All power electronics of a battery-driven gait trainer should sit on one carrier that can be wired on the bench and lifted out whole. There is no fan. We build 30 machines a year.

It has to hold:
- seven servo drivers and a contactor, each with a 54 × 44 mm foot and two M3 screws at opposite corners, 46 × 34 mm apart;
- a distribution block, a main fuse and a branch fuse holder, each 22 mm high, with two M3 screws 100, 56 and 30 mm apart;
- a control board, 110 × 100 mm, on six M3 standoffs.

Measured from the centre plane and the floor, M5 threads wait at ±48 mm, 350 and 764 mm up. Two harnesses of 25 mm pass through at ±38 mm, 440 mm up. Frame plates stand at ±101 mm. Inside them the lift's links, from ±66.5 to ±78.5 mm, swing past the carrier's edges between 358 and 706 mm up. Button leads must run between the links and the frame plates.

A flat sheet of 3 mm aluminium spreads the drivers' heat and is stiff enough on four M5 screws. It is laser-cut, then drilled in a jig.

The width follows from two drivers side by side at 60 mm pitch: 114 mm, made 122. That leaves 5.5 mm to the lift's links on each side, so no wiring may stand out past the sheet's edges there. Beyond the links, 22.5 mm remain to each frame plate for the button leads, which must be tied back clear of the links. The height of 466 mm stacks everything in one column: distribution block and main fuse lowest, then contactor and lift driver, six drivers in three rows, and the board on top.

The harnesses cross between two rows of units. Their 28 mm holes take cable bushes, and the branch fuses fit between them.

All 28 small holes are tapped M3 straight into the sheet. Three millimetres give six turns, enough for units of at most 190 g, and nobody has to hold nuts behind the plate.

The model, in FreeCAD:

```python
"""Control plate. x is measured from the centre plane, y up from the floor; the units go on the face z = 3."""

import FreeCAD as App
import Part
from FreeCAD import Vector

WALL_TOP = 772
CONTROL_Z = (304, 770)
CONTROL_W = 122
CONTROL_T = 3
CONTROL_BAR_H = 16
CONTROL_POSTS, CONTROL_SCREWS = ([(x, z) for x in (-48, 48)] for z in (350, WALL_TOP - CONTROL_BAR_H / 2))
UNITS = ["right hip", "left hip", "right knee", "left knee", "right wheel", "left wheel", "contactor", "lift"]
SLOTS = {name: (-30 + 60 * (k % 2), (590, 538, 486, 398)[k // 2]) for k, name in enumerate(UNITS)}
UNIT_HOLES = [(-23, -17), (23, 17)]
BLOCKS = {"Distribution block": (318, 100, 22), "Main fuse": (362, 56, 24), "Branch fuses": (440, 30, 24)}  # height above the floor, screw span, how far it stands off the plate
BOARD_AT = (0, 680)
BOARD_HOLES = (100, 90)
HARNESS = (38, 440)
HARNESS_D = 28
CLEAR = {3: 3.4, 4: 4.5, 5: 5.5, 6: 6.6, 8: 9, 10: 11, 12: 13}
SIDES = {-1: "right", 1: "left"}


def holes(shape, points, d):
    """Holes right through, along Z."""
    return shape.cut([Part.makeCylinder(d / 2, 2400, Vector(p[0], p[1], -1200)) for p in points])


UNIT_SCREWS = [(x + a, z + b) for x, z in SLOTS.values() for a, b in UNIT_HOLES] + [(s * span / 2, z) for z, span, _ in BLOCKS.values() for s in SIDES]


def board_holes(centre=(0, 0)):
    return [(centre[0] + a * BOARD_HOLES[0] / 2, centre[1] + b * BOARD_HOLES[1] / 2) for a in (-1, 0, 1) for b in SIDES]


plate = Part.makeBox(CONTROL_W, CONTROL_Z[1] - CONTROL_Z[0], CONTROL_T, Vector(-CONTROL_W / 2, CONTROL_Z[0], 0))
plate = plate.makeFillet(5, [e for e in plate.Edges if e.BoundBox.ZLength > CONTROL_T / 2])
plate = holes(plate, CONTROL_POSTS + CONTROL_SCREWS, CLEAR[5])
plate = holes(plate, UNIT_SCREWS + board_holes(BOARD_AT), 3)
plate = holes(plate, [(s * HARNESS[0], HARNESS[1]) for s in SIDES], HARNESS_D)

result = plate
Part.show(result)
```
